- Takes up to 18 W from the can of a brushed motor in a closed, dry tube and leads it to the metal frame that the motor is screwed to.
- Motor: steel can 36 mm across and 50 long. Its front face lies flat on the frame; the terminals are at the other end and stay free.
- The frame is the only way out for the heat.
- A thermal cut-out stands on the frame above the motor, its lower side 20.5 mm from the motor's axis. It must feel this part's temperature.
- Room: a speed controller's corner comes to 22.8 mm from the axis, the servos to 24 mm.
- The part goes on from the shaft end before the motor is fitted.
- Dry air, up to about 60 °C. One is wanted.

The heat has to run along the can to its face, so I put a sleeve of aluminium round it, bored from tube. The bore is 36.2 mm, which leaves 0.1 mm all round for heat-conducting epoxy. Over 34 mm of length that film costs less than 1 K.

The outside is 41 mm across, so the cut-out rests on it and the speed controller's corner still clears by 2 mm. The 2.4 mm wall that results has a section of 291 mm². Over half its length, 18 W drop 18·0.017/(167·0.000291) = 6 K, which is acceptable.

One end is square and lies flush with the motor's face, so it butts on the frame. That joint must not stay dry: 0.05 mm of air over the 291 mm² would cost 18·0.00005/(0.026·0.000291) = 119 K if all the heat went that way. The motor's own face takes a share, but even with the whole of its 1018 mm² across a like gap, 18·0.00005/(0.026·0.001309) = 26 K remain. Smear the end and the motor's face with heat-conducting paste before the motor is screwed on; at 1 W/(m·K) the same gap costs 3 K, even through the sleeve's end alone. The other end stops 16 mm short of the can's end and leaves the terminals open. A 0.5 mm chamfer in the bore there leads it onto the can.

The part in CadQuery (millimetres):

```python
"""Motor jacket. Bonded on the can with its end flush with the motor's face."""

import cadquery as cq

MOTOR_R = 18
JACKET_R, JACKET_BORE_R, JACKET_L = 20.5, MOTOR_R + 0.1, 34  # the motor's heat goes by jacket and frame, and on to the water outside the tube: 0.6 W/K in all, so 30 K at 18 W


jacket = (
    cq.Workplane("XZ")
    .polyline([(JACKET_BORE_R, 0), (JACKET_R, 0), (JACKET_R, JACKET_L), (JACKET_BORE_R + 0.5, JACKET_L), (JACKET_BORE_R, JACKET_L - 0.5)])
    .close()
    .revolve(360, (0, 0, 0), (0, 1, 0))
)

result = jacket
```
